Each pole of a breaker has an overcurrent trip in a sheet metal frame that sticks out from the back panel. A tie to a bar above must keep the frame's free end from sagging. Measure from the 4.5 mm hole in the frame's side.

- Frame: the side is flat from 9 mm below the hole to 29 mm above it.
- Bar: glass fibre, 20 mm deep, its underside 230 mm up. It is tapped M8 right through, on an upright axis 3 mm outside the frame's face.
- The frame's height must not be forced when the tie is fitted.
- Load: about 50 N, from an estimated 3 kg of trip and its push on the trip bar.
- Copper at 600 V passes the tie, its nearest corner 20 mm from the tie's axis. Keep 12 mm of air.
- 1800 a year; indoors.

With 50 N to carry, strength decides nothing here. The bar's M8 thread sets the diameter: an 8 mm rod needs no turning down, and stands 16 mm clear of the live copper. It is mild steel S235, cut and threaded on the lathe, then zinc plated.

The rod is 254 mm long. Its top 20 mm is threaded, and 16 mm of that sits in the bar.

The lower end has two flats, 6 mm apart, so one lies on the frame's face, 3 mm from the axis. With a flat on both sides, the rod can stop at every half turn, which is 0.625 mm of height. The 4.5 mm cross hole and the frame's own give an M4 screw 0.5 mm of play each way, more than half such a step. So the frame is held where it stands.

The foot ends 8 mm below the hole, just above the frame's bend.

The model, in build123d:

```python
"""Trip stay. Ties a trip frame to the bar above it; origin on its screw."""

import math
from build123d import *

CUT = Mode.SUBTRACT
BOTH = (-1, 1)
ZERO = (0, 0)
CLEAR = {3: 3.4, 4: 4.5, 5: 5.5, 6: 6.6, 8: 9, 10: 11}  # ISO 273 medium
BAR = 20
BAR_Y = 378
BAR_Z = 418
BAR_DY = 31
BAR_DZ = 35
HINGE_TOP = BAR_Z - BAR_DZ - BAR / 2
STAY_D = 8
STAY_FLAT = (3, 50)
STAY_SCREW = (BAR_Y + BAR_DY, 143)
STAY_L = HINGE_TOP + 16 - STAY_SCREW[1]


def outline(corners, mode=Mode.ADD):
    """A closed outline through corners (u, v) or (u, v, radius)."""
    turns = []
    for before, corner, after in zip([corners[-1], *corners], corners, [*corners[1:], corners[0]]):
        p, radius = Vector(corner[:2]), corner[2] if len(corner) > 2 else 0
        if radius:
            a, b = (Vector(before[:2]) - p).normalized(), (Vector(after[:2]) - p).normalized()
            half = math.acos(a.dot(b)) / 2
            turns.append((p + a * radius / math.tan(half), p + (a + b).normalized() * (radius / math.sin(half) - radius), p + b * radius / math.tan(half)))
        else:
            turns.append((p,))
    closed(turns, mode)


def closed(turns, mode):
    edges = []
    for turn, following in zip(turns, [*turns[1:], turns[0]]):
        if len(turn) == 3:
            edges.append(Edge.make_three_point_arc(*turn))
        if (turn[-1] - following[0]).length > 1e-6:
            edges.append(Edge.make_line(turn[-1], following[0]))
    face = Face(Wire(edges))
    add(face if face.normal_at().Z > 0 else -face, mode=mode)


def block(x0, x1, y0, y1, z0, z1, mode=Mode.ADD):
    with Locations(((x0 + x1) / 2, (y0 + y1) / 2, (z0 + z1) / 2)):
        Box(abs(x1 - x0), abs(y1 - y0), abs(z1 - z0), mode=mode)


def boss(axis, places, d, start, end, mode=Mode.ADD):
    """Cylinders along axis, from start to end, at places in the other two coordinates."""
    mid = (start + end) / 2
    with Locations(*[{"x": (mid, u, v), "y": (u, mid, v), "z": (u, v, mid)}[axis] for u, v in places]):
        Cylinder(d / 2, abs(end - start), rotation={"x": (0, 90, 0), "y": (90, 0, 0), "z": (0, 0, 0)}[axis], mode=mode)


def drill(axis, places, d, start=-800, end=800):
    boss(axis, places, d, start, end, CUT)


def turned(profile):
    """A piece turned about z from its half section (r, z)."""
    with BuildPart() as piece:
        with BuildSketch(Plane.XZ):
            outline(profile)
        revolve(axis=Axis.Z)
    return piece.part


def bar_profile(d, start, end, lead=0.5):
    return [(0, start), (d / 2 - lead, start), (d / 2, start + lead), (d / 2, end - lead), (d / 2 - lead, end), (0, end)]


with BuildPart() as stay:
    add(turned(bar_profile(STAY_D, -8, STAY_L, 0.8)))
    for s in BOTH:
        block(s * STAY_FLAT[0], s * STAY_D, -STAY_D, STAY_D, -8, STAY_FLAT[1], CUT)
    drill("x", [ZERO], CLEAR[4])

result = stay.part
```
